This is the upper end of a small motor's rotor. It joins the shaft to the magnet ring and gives the propeller its seat.

Heights in mm from the motor's mounting face:
- Shaft: seat ground to 5.535 mm diameter, above a 7 mm flange whose top is at 11.9. It must not turn in this part when the propeller's lock nut is run on or off.
- Steel ring: 27.9 outside, 25.5 bore, top edge at 11.2; bonded.
- Fourteen magnets inside the ring, 4.4 wide, top edges at 10. They need equal spacing while their adhesive cures.
- Propeller hub: 14 mm diameter, seated at 15.2.
- The stator, 22 mm across, stands inside; its windings reach 10.6.
- 0.125 N m peak torque, up to 25,000 rpm. The windings need cooling air.
- 8,000 a year.

Balance at 25,000 rpm asks for bore, spigot and propeller seat on one axis, so I turn them together, in 7075-T6 aluminium. It is light and non-magnetic, so it doesn't draw flux from the magnets.

The bore is 5.5 mm for the 5.535 mm shaft, a press fit of 0.035 mm. Its grip against the nut's torque is to be tested. The flange below stops the shaft and backs up the propeller's clamping.

A 25.45 mm spigot enters the ring with 0.05 mm for adhesive. Its lower edge is cut into fourteen teeth, 1 mm high, with slots 4.5 mm wide, which space the magnets. Inside, a 23.8 mm pocket clears the stator and reaches up to 11.9 mm.

Six curved windows, 2.2 mm wide, open the sloping crown for air. The webs between them are about 3 mm wide. At their 10.9 mm radius the peak torque is only 11.5 N in all.

The model, in CadQuery:

```python
"""Bell top."""

import math
import cadquery as cq

MOTOR_D = 27.9
GLUE = 0.05
MAGNETS = 14
MAGNET_W = 4.4
MAGNET_H = 6
MAGNET_Z = 4
RING_TOP = 11.2
RING_WALL = 1.2  # carries half a pole's flux below the steel's knee
RING_BORE = MOTOR_D - 2 * RING_WALL
SPIGOT_Z = MAGNET_Z + MAGNET_H
COMB_Z, COMB_SLOT = SPIGOT_Z - 1, MAGNET_W + 2 * GLUE  # teeth on the spigot space the magnets
BELL_RIM_Z, BELL_CROWN_Z, PROP_SEAT_Z = 12.4, 14.4, 15.2
BELL_CROWN = [(7, PROP_SEAT_Z), (8, BELL_CROWN_Z), (10.4, BELL_CROWN_Z), (12.7, BELL_RIM_Z), (13.5, BELL_RIM_Z), (MOTOR_D / 2, 12)]  # radius, height
BELL_POCKET_D, BELL_POCKET_Z, BELL_POCKET_R = 23.8, 11.9, 0.762
BELL_BORE = 5.5
WINDOWS, WINDOW_R, WINDOW_W, WINDOW_ARC = 6, 10.9, 2.2, 32


def arc_slot(radius, width, angle):
    half = math.radians(angle / 2)
    inner, outer = radius - width / 2, radius + width / 2
    x, y = math.cos(half), math.sin(half)
    return (
        cq.Workplane("XY")
        .moveTo(inner * x, -inner * y)
        .threePointArc((inner, 0), (inner * x, inner * y))
        .tangentArcPoint((outer * x, outer * y), relative=False)
        .threePointArc((outer, 0), (outer * x, -outer * y))
        .tangentArcPoint((inner * x, -inner * y), relative=False)
        .close()
    )


def turned(profile):
    """A solid of revolution about z, from its (radius, height) corners."""
    return cq.Workplane("XZ").polyline(profile).close().revolve(360, (0, 0, 0), (0, 1, 0))


spigot = (RING_BORE - GLUE) / 2
body = turned([(BELL_BORE / 2, COMB_Z), (BELL_BORE / 2, PROP_SEAT_Z), *BELL_CROWN, (MOTOR_D / 2, RING_TOP), (spigot, RING_TOP), (spigot, COMB_Z)])
window = arc_slot(WINDOW_R, WINDOW_W, WINDOW_ARC).extrude(PROP_SEAT_Z)
pocket = cq.Workplane("XY").circle(BELL_POCKET_D / 2).extrude(BELL_POCKET_Z).faces(">Z").edges().fillet(BELL_POCKET_R)
comb = cq.Workplane("XY").polarArray(spigot, 0, 360, MAGNETS).rect(COMB_SLOT, COMB_SLOT).extrude(SPIGOT_Z)

bell = body.cut(pocket)
for i in range(WINDOWS):
    bell = bell.cut(window.rotate((0, 0, 0), (0, 0, 1), i * 360 / WINDOWS))
bell = bell.cut(comb)

result = bell
```
